- Job: a throwaway tip that carries up to 10 µL of liquid on a hand pipette. 50 million a year, at 0.5 euro cents each.
- Pipette cone: plastic, Ø3.1 at its end, widening 0.07 mm per mm. It seats 5 mm inside the mouth, airtight, for at most 30 N, and may arrive 0.3 mm off centre.
- Ejector sleeve: Ø4.2 to Ø5.5, pushing on the mouth end with up to 25 N.
- Rack: the tip hangs in a Ø4.0 hole at 9 mm pitch, with 30 mm from deck top to floor. A 111 N push through the cone must not split it.
- Sample end: reaches 21 mm into a tube with the pipette outside; at most Ø1 at the end and Ø1.6 over the last 5 mm; 0.5 N sideways.
- Liquid visible, with 2 and 10 µL recognisable.
- Water, ethanol, dilute bleach; 121 °C autoclave.

The price calls for one shot in one material, so the seal has to be moulded in. Clear medical polypropylene bears the autoclave and stretches enough for small undercuts to strip off a core pin.

Two rings in a relieved socket grip the cone, pressed by 0.04 and 0.02 mm on the diameter. I estimate 20.5 N to seat them; a full-length taper fit would take far more. Set 2.4 mm apart, they also resist rocking. A Ø3.9 flare catches a cone 0.4 mm off centre.

The Ø6.0 flange gives the sleeve a flat face out to Ø5.6. At 5 mm the collar and its six ribs end in a shoulder, which puts 4.1 mm² on the deck: 27 MPa at 111 N.

Below it, 26.2 mm of tapering body reaches into the tube. Outside steps mark 2 and 10 µL while the bore stays smooth. The nose falls from Ø1.4 to Ø0.85, with a 0.25 mm wall round a Ø0.35 orifice.

The part in OpenSCAD (millimetres):

```openscad
// Tip, standing on its mouth, nose up; heights run from the mouth.

$fn = 96;
eps = 0.01;

LENGTH = 31.2;
DRAFT = 0.5;
FLANGE_D = 6.0;
FLANGE_H = 0.6;
FLANGE_R = 0.2;
COLLAR_D = 4.8;
SHOULDER_D = 4.5;
COLLAR_H = 5.0;  // its shoulder rests on a rack's deck
LEDGE_Z = 3.3;  // the ring round the collar: a bevelled ledge, behind which the sealing ring lies
LEDGE_H = 0.15;
CONE_D = 3.8;  // passes the 4.0 hole of a rack
WAIST_D = 3.4;
WAIST_Z = 10.0;
CONE_END_D = 2.55;
MARK_10_Z = 16.8;  // the steps that mark 10 and 2 uL
MARK_2_Z = 25.0;
MARK_H = 0.2;
BARREL_D = 2.2;
BARREL_END_D = 1.8;
NOSE_D = 1.4;
NOSE_END_D = 0.85;
ROOT_R = 0.1;  // inside corners at the flange and the shoulder
RIBS = 6;
RIB_W = 0.4;
RIB_D = 5.4;
RIB_ANGLE = -99;
SOCKET_D = 3.4;  // the plain taper at the mouth, before flare and relief
SOCKET_TAPER = 0.07;
PIPETTE_D = 3.1;  // the pipette cone's end face, and how deep that seats
SEAT_DEPTH = 5.0;
LEAD_D = 3.9;  // flare that centres the cone
LEAD_H = 0.5;
SEAL_Z = 3.2;  // the sealing ring; the cone bears only on it and on the guide ring
SEAL_W = 0.5;
SEAL_PRESS = 0.04;  // on the diameter of the pipette's cone at its seat
GUIDE_Z = 0.8;  // the guide ring keeps the tip from rocking
GUIDE_W = 0.3;
GUIDE_PRESS = 0.02;
RELIEF = 0.08;  // a side: the wall clears the cone, yet the rings strip off the core pin
RELIEF_H = 5.3;  // past the seat the full taper returns and brakes the cone
RELIEF_RAMP = 0.2;
SOCKET_H = 9.5;
THROAT_D = 1.55;
THROAT_Z = 12.3;
THROAT_R = 3.0;
NOSE_WALL = 0.25;  // leaves an orifice of 0.35
ORIFICE_D = NOSE_END_D - 2 * NOSE_WALL;
LAND_H = 0.25;  // parallel end of the bore

slope = tan(DRAFT);

function socket_r(z) = (SOCKET_D - SOCKET_TAPER * z) / 2;

// Foot, crest and foot of a ring in the relieved socket.
function ring(z, width, press) =
    let (crest_d = PIPETTE_D + SOCKET_TAPER * (SEAT_DEPTH - z) - press,
         below = z - width / 2,
         above = z + width / 2)
    [[socket_r(below) + RELIEF, below], [crest_d / 2, z], [socket_r(above) + RELIEF, above]];

// Points of the shorter arc round centre, from start to end.
function arc(centre, start, end, steps = 12) =
    let (u = start - centre, v = end - centre, sweep = atan2(cross(u, v), u * v))
    [for (i = [0 : steps])
        let (t = sweep * i / steps)
        centre + [u.x * cos(t) - u.y * sin(t), u.x * sin(t) + u.y * cos(t)]];

// Arc through three points.
function arc_through(p) =
    let (u = p[1] - p[0], v = p[2] - p[0],
         centre = p[0] + [v.y * (u * u) - u.y * (v * v), u.x * (v * v) - v.x * (u * u)]
                         / (2 * cross(u, v)))
    arc(centre, p[0], p[2]);

function xy(p) = [p.x, p.y];
function unit(v) = v / norm(v);

// Arc of radius r that rounds the corner p between a and b.
function fillet(a, p, b, r) =
    let (u = unit(a - p), v = unit(b - p),
         half = acos(u * v) / 2,
         leg = r / tan(half))
    arc(p + unit(u + v) * r / sin(half), p + u * leg, p + v * leg);

// A path whose points [x, y, r] are rounded with radius r.
function rounded(path) =
    [for (i = [0 : len(path) - 1])
        let (p = path[i])
        each len(p) == 2 ? [p] : fillet(xy(path[i - 1]), xy(p), xy(path[i + 1]), p[2])];

// A drafted rib, sunk into the flange by eps.
module rib() {
    r = RIB_W / 3;
    h = COLLAR_H - FLANGE_H;
    x = (RIB_D - CONE_D) / 4 - r;
    y = RIB_W / 2 - r;
    hull()
        for (sx = [-1, 1], sy = [-1, 1])
            translate([sx * x, sy * y, -eps])
                cylinder(r1 = r + slope * eps, r2 = r - slope * h, h = h + eps);
}

// The tip's outer form, solid.
module outside() {
    ledge_top = LEDGE_Z + LEDGE_H;
    rotate_extrude()
        polygon(rounded([
            [0, 0], [FLANGE_D / 2, 0, FLANGE_R], [FLANGE_D / 2, FLANGE_H, FLANGE_R],
            [COLLAR_D / 2, FLANGE_H, ROOT_R],
            [COLLAR_D / 2 - slope * (LEDGE_Z - FLANGE_H), LEDGE_Z],
            [SHOULDER_D / 2 + slope * (COLLAR_H - ledge_top), ledge_top],
            [SHOULDER_D / 2, COLLAR_H],
            [CONE_D / 2, COLLAR_H, ROOT_R], [WAIST_D / 2, WAIST_Z],
            [CONE_END_D / 2, MARK_10_Z - MARK_H],
            [BARREL_D / 2, MARK_10_Z], [BARREL_END_D / 2, MARK_2_Z - MARK_H],
            [NOSE_D / 2, MARK_2_Z], [NOSE_END_D / 2, LENGTH], [0, LENGTH]
        ]));

    // Ribs, from inside the collar's wall out to RIB_D
    for (i = [0 : RIBS - 1])
        rotate([0, 0, RIB_ANGLE + i * 360 / RIBS])
            translate([(CONE_D + RIB_D) / 4, 0, FLANGE_H])
                rib();
}

// The passage from the mouth to the orifice, solid.
module bore() {
    guide = ring(GUIDE_Z, GUIDE_W, GUIDE_PRESS);
    seal = ring(SEAL_Z, SEAL_W, SEAL_PRESS);
    ramp_end = RELIEF_H + RELIEF_RAMP;
    rotate_extrude()
        polygon(rounded([
            [0, -eps], [LEAD_D / 2, -eps], [LEAD_D / 2, 0],
            [socket_r(LEAD_H) + RELIEF, LEAD_H],
            each arc_through(guide),
            each arc_through(seal),
            [socket_r(RELIEF_H) + RELIEF, RELIEF_H], [socket_r(ramp_end), ramp_end],
            [socket_r(SOCKET_H), SOCKET_H, THROAT_R], [THROAT_D / 2, THROAT_Z, THROAT_R],
            [NOSE_D / 2 - NOSE_WALL, MARK_2_Z], [ORIFICE_D / 2, LENGTH - LAND_H],
            [ORIFICE_D / 2, LENGTH + eps], [0, LENGTH + eps]
        ]));
}

difference() {
    outside();
    bore();
}
```
